Two crossed shear blades for kitchen use need a permanent pivot. Set z = 0 at the face where the blades meet.

- Above it, a 2.3 mm blade with a 7 mm hole must turn freely, with 0.03 to 0.15 mm of play on the diameter.
- Below it, a blade reaching to z = -2.3, with a 5 mm hole, must be held fast. Its inner face is hollowed by 0.05 mm at the hole.
- On top of the turning blade sit a disc spring, 14 x 7.2 x 0.35 mm with 0.45 mm of dish, and then a nylon washer, 11 x 7.4 x 0.5 mm. The pivot must hold the disc squeezed by 0.3 mm, whatever force is used at assembly.

The blades load the pivot sideways with up to 2.8 kN. It gets wet, salty and greasy, and is never taken apart. We build 30,000 pairs a year, with one pivot in each.

A shoulder sets the squeeze by its length, so assembly force doesn't matter. The head's underside must sit at 2.3 + 0.35 + 0.45 - 0.3 + 0.5 = 3.3 mm, and the shoulder runs from there to the hollowed face at -0.05 mm. Its 6.9 mm diameter gives 0.1 mm of play.

The 5 mm tail passes through the fixed blade and is rolled over to 7.5 mm across, which clamps that blade against the shoulder. Only the tail's end is hollow, with a 3.6 mm bore. Where the blades meet it is solid, and 2.8 kN over 19.6 mm² is about 143 MPa in shear.

Stainless 304 resists salt and can be cold headed, which suits this volume. Heading hardens the thin tail wall, so the hollow end is annealed before it is rolled, or it could split. The shoulder is ground to size.

The 11.5 mm head covers the nylon washer, and its rim is rounded for the hand.

CAD program (OpenSCAD, mm):

```openscad
/*
Rivet. As set, with the rear blade clamped between its shoulder and its rolled tail.
*/

$fn = 96;

STRIP_T = 2.5;
GRIND_STOCK = 0.1;
BLADE_T = STRIP_T - 2 * GRIND_STOCK;
TIP_X = 85.5;
RIDE_X = -12;
BOW = 0.12;
PIVOT_HOLE_D = 7;
SHOULDER_D = PIVOT_HOLE_D - 0.1;  // the front blade turns on it
// the tail's end is hollow and annealed, so that it rolls over without splitting or upsetting the shoulder
TAIL_D = 5;
TAIL_BORE = 3.6;
CURL_D = 7.5;
CURL_H = 0.9;
CURL_R = 0.8;
BORE_DEPTH = 1.5;
HEAD_D = 11.5;
HEAD_H = 3;
HEAD_R = 1.2;
NECK_R = 0.2;
WASHER_T = 0.35;
WASHER_DISH = 0.45;
WASHER_SQUEEZE = 0.3;  // 110 N; 0.1 either way changes that by a sixth at most
SLIP_T = 0.5;
SLIP_Z = BLADE_T + WASHER_T + WASHER_DISH - WASHER_SQUEEZE;
HEAD_Z = SLIP_Z + SLIP_T;
SEAT_Z = 4 * BOW * RIDE_X * TIP_X / pow(TIP_X - RIDE_X, 2);  // the shoulder seats on the rear blade's inner face
END_Z = -BLADE_T - CURL_H;

// quarter arc about [x, z], from angle a to angle b
function arc(x, z, r, a, b, n = $fn / 4) =
    [for (i = [0:n]) let (t = a + (b - a) * i / n) [x + r * cos(t), z + r * sin(t)]];

rotate_extrude()
    polygon(concat(
        // bore and curl
        [[0, END_Z + BORE_DEPTH], [TAIL_BORE / 2, END_Z + BORE_DEPTH]],
        arc(TAIL_BORE / 2 + CURL_R, END_Z + CURL_R, CURL_R, 180, 270),
        arc(CURL_D / 2 - CURL_R, END_Z + CURL_R, CURL_R, 270, 360),
        [[CURL_D / 2, -BLADE_T]],
        // tail and shoulder
        [[TAIL_D / 2, -BLADE_T], [TAIL_D / 2, SEAT_Z], [SHOULDER_D / 2, SEAT_Z]],
        arc(SHOULDER_D / 2 + NECK_R, HEAD_Z - NECK_R, NECK_R, 180, 90),
        // head
        [[HEAD_D / 2, HEAD_Z]],
        arc(HEAD_D / 2 - HEAD_R, HEAD_Z + HEAD_H - HEAD_R, HEAD_R, 0, 90),
        [[0, HEAD_Z + HEAD_H]]
    ));
```
